On a robot's trailing wheel arm, a coil spring of 22 mm outside diameter presses down on a small bracket, which stands on the outer face of the arm's upright steel plate. The spring's axis stands 17 mm outboard of that face; inside it hangs a guide rod with a 16 mm body and a 10 mm tail, which passes through the bracket and ends in a 24 mm washer below. The arm swings from 4.7° down to 1.6° up about a pivot 245 mm ahead of the spring and 16 mm below the bracket's upper face, the guide's step and washer stop it at both ends with up to 480 N, and 10 brackets are needed a year.

A length of 30 × 30 × 4 steel angle, of the kind with a sharp inside corner, does this with one saw cut and one drilled hole. One leg lies flat on the plate for welding and points down, so the spring stands free above the other.

The 30 mm leg follows from the washer. Centred 17 mm out, it covers 5 to 29 mm, which clears the 4 mm upright wall and stays on the leg.

The hole is 13 mm for the 10 mm tail. As the arm swings, the seat moves about 0.5 mm fore and aft, and the 1.5 mm of play all round takes that and the tilt. The 16 mm step still can't pass, so it stops the arm's rise.

At the stop, 480 N acts 13 mm from the upright wall. On a section 30 wide and 4 thick this gives 6,240/80 = 78 MPa, a third of the steel's yield.

The model, in CadQuery:

```python
"""Spring seat. An angle along z, with one leg on the arm's plate; the guide passes through the other, which lies along +x.
Drawn upside down: as fitted, +y points down and z lies level along the plate; y = 0 is the face that the spring stands on."""

import cadquery as cq

TUBE = 25
RAIL_X = 107.5
DRIVE_T = 6
DRIVE_GAP = 2
DRIVE_X = RAIL_X + TUBE / 2 + DRIVE_GAP + DRIVE_T
STRUT_X = 145
SEAT_ANGLE = (30, 4, 30)
SEAT_HOLE = 13


leg, wall, length = SEAT_ANGLE
hole = cq.Workplane("XZ", origin=(STRUT_X - DRIVE_X, 0, 0)).circle(SEAT_HOLE / 2).extrude(-wall)

result = (
    cq.Workplane("XY")
    .polyline([(0, 0), (leg, 0), (leg, wall), (wall, wall), (wall, leg), (0, leg)])
    .close()
    .extrude(length / 2, both=True)
    .cut(hole)
)
```
